The blades of a robot mower need a cover that keeps feet and roots away from their tips and moves up and down with the cutter's motor housing. Heights run from that housing's flat underside, radii from the blades' axis: the housing has four pilot holes for 3.9 mm screws on a 70 mm circle and a rubber lip, 1.3 mm thick from radius 39.5 outward, that must be held in place; motor screws and an 18 mm hub stand inside radius 23; the disc has radius 95 and reaches up to -10.3; the blade tips sweep radius 110.4 at -21. Swivelling casters come within 130 mm of the axis, the chassis within 10 mm above the underside, and the mower can push the edge against a root with 145 N at blade height. It lives in wet grass; 60,000 a year.

The root decides this part. 145 N at 21 mm below the screws makes 3 N m, which over the 70 mm circle pulls about 44 N on one screw, plus 36 N of shear on each. Glass-filled polypropylene takes that, shrugs off wet grass and moulds in one shot.

The shape is a shallow dish, 3 mm thick, with a skirt of 123 mm outer radius. That leaves about 9 mm to the blade tips, so the skirt can give under a push without touching them, and 7 mm to the casters. The skirt ends 3 mm below the blades.

Twelve ribs stiffen the roof. They stand on the upper side, so the side facing the disc stays smooth and clippings find less to cling to. Four pads 1 mm high carry the screws and set the gap in which the rubber lip is pinched. The hole in the middle, 49 mm across, clears hub and motor screws.

The model, in CadQuery:

```python
"""Guard. From the flat underside of the motor housing, z upward."""

import math
import cadquery as cq

WALL = 3
RIB = 1.8
RIB_DRAFT = 0.6
BOSS_D = 8
CLEAR_D = 4.3
PLATE_TOP = 14
BLADE_Z = PLATE_TOP + 45
CUP_FLOOR = 80
GUARD_PCD = 70
GUARD_R = 123


def lean(height, draft):
    return abs(height) * math.tan(math.radians(draft))


def turned(profile):
    """A solid of revolution about z through (r, z)."""
    return cq.Workplane("XZ").polyline(profile).close().revolve(360, (0, 0, 0), (0, 1, 0))


r, hem = GUARD_R, BLADE_Z - 3 - CUP_FLOOR

profile = (
    cq.Sketch()
    .polygon([
        (24.5, -1), (60, -1), (r - 8, -4), (r - 1, -9), (r, hem), (r - WALL, hem),
        (r - 3.9, -10.5), (r - 9, -7), (60, -1 - WALL), (24.5, -1 - WALL), (24.5, -1),
    ])
    # the two inner corners of the rim
    .vertices(cq.selectors.BoxSelector((r - 9.5, -11, -1), (r - 3.5, -6.5, 1)))
    .fillet(WALL / 2)
)
guard = cq.Workplane("XZ").placeSketch(profile).revolve(360, (0, 0, 0), (0, 1, 0))

bosses = (
    cq.Workplane("XY", origin=(0, 0, -2))
    .polarArray(GUARD_PCD / 2, 0, 360, 4)
    .circle(BOSS_D / 2)
    .extrude(2)
)

# drafted ribs, RIB thick at the tip, trimmed inside the wall
rib_start, rib_end = 62, r - 10
spread = 2 * lean(6, RIB_DRAFT)
ribs = (
    cq.Workplane("XY", origin=(0, 0, -6))
    .polarArray((rib_start + rib_end) / 2, 0, 360, 12)
    .rect(rib_end - rib_start + spread, RIB + spread)
    .extrude(6, taper=RIB_DRAFT)
    .cut(turned([(0, -2.5), (60, -2.5), (r - 8, -5.5), (r - 8, -7), (0, -7)]))
)

screw_holes = (
    cq.Workplane("XY", origin=(0, 0, -5))
    .polarArray(GUARD_PCD / 2, 0, 360, 4)
    .circle(CLEAR_D / 2)
    .extrude(6)
)

result = guard.union(bosses).union(ribs).cut(screw_holes)
```
